We need a guard between a robot joint's wiring and the hollow motor shaft round it. The shaft has a 24 mm bore and turns at up to 5,700 rpm; the wires and air hoses inside hardly turn.

Take the gear's output face as zero and measure down the shaft. At the top the guard is held in an acetal collar with a 22 mm socket, which runs from 1 mm above zero to 8 mm below. The way through the collar above it is 20 mm, and the guard must not narrow that. At the far end it runs in an aluminium guide with a 22.2 mm bore, whose back face is 94 mm below zero. The guard turns slowly with the collar, so it rubs in the guide. No other load. Each robot has two such drives, one of them with no wires through it, and both get the same guard: 2,400 a year.

The socket and the guide set the outside at 22 mm, and the 20 mm way sets the bore, so the wall is 1 mm. That leaves 1 mm all round to the spinning shaft. The length is 96 mm: from the socket's floor, 1 mm above zero, to 1 mm beyond the back of the guide, so that no wire can touch the guide's edge.

Acetal slides well on aluminium without grease and doesn't wear the wires' insulation. It is also the collar's material, so the two can be spin welded, with 9 mm of the tube in the socket. Turning a 1 mm wall over 96 mm would invite chatter. Extruded tube already has both diameters, so the part is only sawn to length, and tumbling takes the burr off its ends.

The model, in CadQuery:

```python
"""Large cable sleeve."""

import cadquery as cq

SLEEVE_COLLAR = (6, 2)
SLEEVE_WALL = 1
SHIELD = 5.5
ENCODER = 8
GUIDE = 2.5

gear_length = 34
stack = 25
brake_length = 10
sleeve = 22

face = -gear_length
rear = face - 9 - stack
end = rear - SHIELD - brake_length - ENCODER
sleeve_tip = end - GUIDE - 1


def tube(od, bore, top, bottom):
    return cq.Workplane("XY", origin=(0, 0, bottom)).circle(od / 2).circle(bore / 2).extrude(top - bottom)


result = tube(sleeve, sleeve - 2 * SLEEVE_WALL, SLEEVE_COLLAR[1] / 2, sleeve_tip)
```
